- Carries the rotor and propeller of a drone motor, and passes the propeller's pull to the bearings.
- Datum: the rotor bell's top face, depths downward.
- Bell: bore 7.975 mm, 18.5 mm long, pulled upward by 84 N. An M3 set screw meets the shaft at 7 mm.
- Bearings: 8 mm bore inner rings, a light press, at 18.5 to 23.5 and 31.5 to 36.5 mm. A loose spacer lies between them.
- Under the lower ring come a 0.5 mm shim and an 8 mm DIN 471 circlip, which hold the shaft down.
- Above the datum: a propeller 4.5 mm thick with a 10.1 mm bore, to be centred, then a 2 mm washer with a 10.3 mm bore.
- A controller lies 49 mm below the datum.
- Up to 5,500 rpm, in spray mist. Torque passes from bell to propeller by separate screws.
- 900 a year.

The pull enters at the bell and leaves at the lower bearing, so the shaft needs a stop at each end. At the top a 10 mm head bears on the bell. It is 6 mm high, so it also centres the propeller and ends just below the washer's top. At the bottom the circlip sits in a groove 7.6 × 0.9 mm. The pull stresses the slimmest section, 7 mm across, by only 84 / 38 mm² = 2.2 MPa, so the bearing bore sets the diameter.

The shank is ground to 8.005 mm: 0.005 mm tight in the bearings and 0.03 mm in the bell. A 7 mm groove takes the set screw's point, so its burr can't score the bore when the shaft is pressed out. A relief under the head lets the grinding wheel run out.

Stainless 420 resists the mist and can be hardened, here to 50 HRC, so pressing doesn't mark it. It is turned, hardened, then ground. The end is chamfered 0.4 mm to enter the rings.

CAD program (build123d, mm):

```python
"""Motor shaft, head up. The bell's top face, the datum, lies at Z = 53 (SEAT_Z)."""

from build123d import *

STATOR_Z = 19.5
STACK = 15
STATOR_TOP = STATOR_Z + STACK
BEARING_W = 5
BEARING_Z = (16.5, STATOR_TOP - BEARING_W)
SEAT_Z = 53
GRUB_Z = 46
SHAFT_D, SHAFT_FROM, SHAFT_TO, SHIM_T, CLIP_D, CLIP_GROOVE = 8.005, 14, 59, 0.5, 7.6, 0.9  # k5 for the bearings; groove to DIN 471
SHAFT_HEAD = 10  # it stops the shaft on the bell, carries the thrust and centres the propeller
CLIP_TOP = BEARING_Z[0] - SHIM_T  # the shim is picked to leave 0.05 of end play


def section(points):
    """Half a section of a round piece, from (radius, z) points."""
    with BuildSketch(Plane.XZ) as half:
        Polygon(*points, align=None)
    return half.sketch


def turned(points):
    with BuildPart() as part:
        revolve(section(points), Axis.Z)
    return part.part


SHAFT_GROOVES = [(CLIP_D, CLIP_TOP - CLIP_GROOVE, CLIP_TOP), (7, GRUB_Z - 1.6, GRUB_Z + 1.6), (CLIP_D, SEAT_Z - 1.5, SEAT_Z)]  # circlip, set screw and the wheel's relief

r, head = SHAFT_D / 2, SHAFT_HEAD / 2
grooves = [p for d, a, b in SHAFT_GROOVES for p in ((r, a), (d / 2, a), (d / 2, b), (r, b))]

result = turned([(0, SHAFT_FROM), (r - 0.4, SHAFT_FROM), (r, SHAFT_FROM + 0.4), *grooves[:-1], (head, SEAT_Z), (head, SHAFT_TO - 0.4), (head - 0.4, SHAFT_TO), (0, SHAFT_TO)])
```
